This part closes the left end of a rig's hydraulic oil tank. It must also let a hand in to wipe out the left chamber, and carry the level glass.

Datum: the underside of the tank's floor, at the middle of the tank's length.

- Tank shell: 4 mm sheet folded to a U, 592 mm wide inside, with an inside bend radius of 5. The end is welded into it.
- A floor plate is welded across the top, 176 mm up; a motor and pump of about 150 kg stand on it.
- Cover: 310 x 146 mm on a flat gasket, centred 88 mm up. Its eight holes for M8 bolts lie at 0 and ±142.5 mm along and 0 and ±60.5 mm up from its centre. The bolts are fitted with thread lock.
- Level glass: G1 thread, 230 mm toward the front and 120 mm up.
- Oil without pressure; constant shaking; 40 a year.

The oil hardly loads this plate. Its threads set the thickness. In 4 mm, like the shell, an M8 bolt would have three turns and the G1 glass fewer than two. At 8 mm they have six and three and a half, so the bolts and glass screw straight into the plate, with no nuts inside the tank. The bolts' holes open into the tank, five of them below the middle of the glass, so the thread lock must fill the threads all round: it keeps the oil in as well as holding the bolts against the shaking.

It is laser-cut from S235, which welds well to the shell. The outline is 592 x 172 mm, with 5 mm radii at the lower corners to follow the shell's bends, so the weld has no gap to bridge.

The handhole is 260 x 96 mm with 20 mm corners. That leaves a flat land 25 mm wide under the cover's edge, with the bolts in its middle. The threads are tapped after welding, so heat and spatter can't spoil them, and the swarf is wiped out through the handhole.

The model, in FreeCAD:

```python
"""Tank end left."""

import FreeCAD as App
import Part
from FreeCAD import Vector

G1 = 33.2
TANK_L = 600
TANK_H = 176
TANK_T = 4
TANK_R = 5
TANK_END_T = 8
GLASS_PORT = (-230, 120)
HANDHOLE_W = 260
HANDHOLE_H = 96
LAND = 25
COVER_BOLTS = [(i * (HANDHOLE_W + LAND) / 2, k * (HANDHOLE_H + LAND) / 2) for i in (-1, 0, 1) for k in (-1, 0, 1) if i or k]


def upright_edges(box):
    return [e for e in box.Edges if abs(e.CenterOfMass.z - TANK_END_T / 2) < 0.01]


def holes(d, points):
    return [Part.makeCylinder(d / 2, TANK_END_T, Vector(u, v, 0)) for u, v in points]


def tank_end(port):
    y = TANK_L / 2 - TANK_T
    part = Part.makeBox(2 * y, TANK_H - TANK_T, TANK_END_T, Vector(-y, TANK_T, 0))
    part = part.makeFillet(TANK_R, [e for e in upright_edges(part) if abs(e.CenterOfMass.y - TANK_T) < 0.01])
    handhole = Part.makeBox(HANDHOLE_W, HANDHOLE_H, TANK_END_T, Vector(-HANDHOLE_W / 2, (TANK_H - HANDHOLE_H) / 2, 0))
    handhole = handhole.makeFillet(20, upright_edges(handhole))
    cuts = [handhole]
    cuts += holes(G1, [port])
    cuts += holes(8, [(u, v + TANK_H / 2) for u, v in COVER_BOLTS])
    return part.cut(cuts)


def make_tank_end_left():
    return tank_end(GLASS_PORT)


result = make_tank_end_left()
Part.show(result)
```
